A toy's foot must stay level while its leg swings. This link runs beside the leg and does that, as the second bar of a parallelogram.

Interfaces, with the leg's hip axis as datum:
- Two steel pins, 2 mm across, both 7 mm behind the leg's centre line: one at hip height, one 37 mm below.
- The leg has a groove in its back, 3.9 mm wide, with its floor 0.1 mm behind the centre line. It is open from 3.7 mm above the lower pin to near the hip.
- Between the pins, the openings in the body and in the boot's top leave room only up to 4.5 mm behind the centre line, from 10 to 27 mm below the hip.

The leg swings 9.7° each way at 1 Hz. A foot held at the floor puts 88 N along the line of the pins before the drive slips. At the ends of the stride it cannot slip, and a hard push puts up to 216 N there. 400,000 a year, no upkeep.

A straight bar between the pins would run 7 mm behind the leg and hit the boot's opening. So the link is cranked: from each eye it leans forward into the leg's groove, and its shank lies 0.4 to 4.3 mm behind the centre line.

The offset costs bending. The shank is 3.9 mm deep and 3.6 mm wide, with its middle 4.65 mm off the line of pull. 88 N gives 6 MPa of tension and 46 MPa of bending, 52 MPa together. The bend at each end of the shank is worse: with a sharp inner corner the link would be 3.3 mm deep there, with its middle 4.0 mm off the line of pull, which gives 60 MPa by the plain sum. The sharp corner would raise the stress there by half or more, to at least 90 MPa. Acetal runs well on steel, but it yields at about 65 MPa. So it would not be safe even at 88 N, and would miss the 216 N push, which gives 146 MPa by the plain sum, by a factor of 2.2 or more; the room allows no deeper shank. So the link is die-cast in zinc alloy ZnAl4Cu1, which yields above 200 MPa, with a 4 mm radius in both inner corners and a plastic-safe grease on its pins at assembly.

At its worst section the rounded bend is 3.35 mm deep, with its middle 3.85 mm off the line of pull. There the 216 N push gives 16 MPa of tension and 123 MPa of bending. Reckoned as a curved bar, and with its draft, the bending is 28% higher, 158 MPa. So the corner sees about 175 MPa, and holds with a seventh to spare; a 2 mm radius would leave about 205 MPa. The radius ends 9.8 mm from each pin's height, just clear of the openings.

The eyes are 5 mm across with 2.12 mm bores, 37 mm apart. Equal length with the leg is what keeps the foot level.

As the leg swings, the link moves 7 × (1 − cos 9.7°) = 0.1 mm nearer to it. The 0.3 mm to the groove's floor covers this.

It is die-cast flat, parted through its middle, with 1° of draft from the parting. Only the bores are straight: they are reamed after casting, so that the pins bear along their full length. The link weighs 3.8 g, against 0.8 g in acetal.

The model, in build123d:

```python
"""Parallel link. Keeps the sole level. Between its eyes it is cranked forward into the leg's groove.

The origin is on the upper pin's axis, 7 mm behind the hip axis; x points to the rear, y up and z along the pins.
"""

import math
from build123d import *

DRAFT = 1.0
FINE_PLAY = 0.12
LEAD_IN = 0.4
HIP_Z = 79
ANKLE_Z = 42
PIN_D = 2
LINK_OFFSET, LINK_BACK, LINK_WIDTH, LINK_EYE = 7, 4.3, 3.6, 5
LINK_BEND = 4  # radius of both inner corners, where the stress is highest


def tan(degrees):
    return math.tan(math.radians(degrees))


def post(x, y, d, z0, z1, draft=0.0):
    """A round post or hole with diameter d at z0, which narrows toward z1 by draft."""
    plane, length = Plane((x, y, z0), z_dir=(0, 0, 1 if z1 > z0 else -1)), abs(z1 - z0)
    return Solid.make_cone(d / 2, d / 2 - length * tan(draft), length, plane) if draft else Solid.make_cylinder(d / 2, length, plane)


def mouth(x, y, d, z, way, lead=LEAD_IN):
    """The lead-in of a hole of diameter d, which opens at z and runs up (way 1) or down (way -1)."""
    return post(x, y, d + 2 * lead + 0.2, z - way * 0.1, z + way * (lead + 0.2), 45)


def outline(points, z, grow):
    """A closed wire through counterclockwise points, moved out by grow."""
    spots = []
    for k, point in enumerate(points):
        come, go = (Vector(point) - Vector(points[k - 1])).normalized(), (Vector(points[(k + 1) % len(points)]) - Vector(point)).normalized()
        spots.append(Vector(*point, z) + (come + go).cross(Vector(0, 0, 1)) * (grow / (1 + come.dot(go))))
    return Wire.make_polygon(spots)


LEG_LENGTH = HIP_Z - ANKLE_Z

upper = [(-6.6, -8.2), (-3.4, -4.2), (-1.4, -0.6), (2, -1.2), (LINK_BACK - LINK_OFFSET, -8.6)]
edge = [*upper[::-1], *((x, -LEG_LENGTH - y) for x, y in upper)]
half = LINK_WIDTH / 2
with BuildPart() as part:
    # Die-cast in ZnAl4Cu1: one half, drafted from the parting on z = 0, and its mirror image
    add(Solid.make_loft([outline(edge, 0, 0), outline(edge, half, -half * tan(DRAFT))], True))
    fillet(part.edges().group_by(Axis.Z)[1].group_by(Axis.X)[2], LINK_BEND)  # the two inner corners
    add([post(0, y, LINK_EYE, 0, half, DRAFT) for y in (0, -LEG_LENGTH)])
    mirror(about=Plane.XY)
    # The bores are reamed straight
    add([post(0, y, PIN_D + FINE_PLAY, -half, half) for y in (0, -LEG_LENGTH)], mode=Mode.SUBTRACT)
    add([mouth(0, y, PIN_D + FINE_PLAY, way * LINK_WIDTH / 2, -way, 0.3) for y in (0, -LEG_LENGTH) for way in (1, -1)], mode=Mode.SUBTRACT)

result = part.part
```
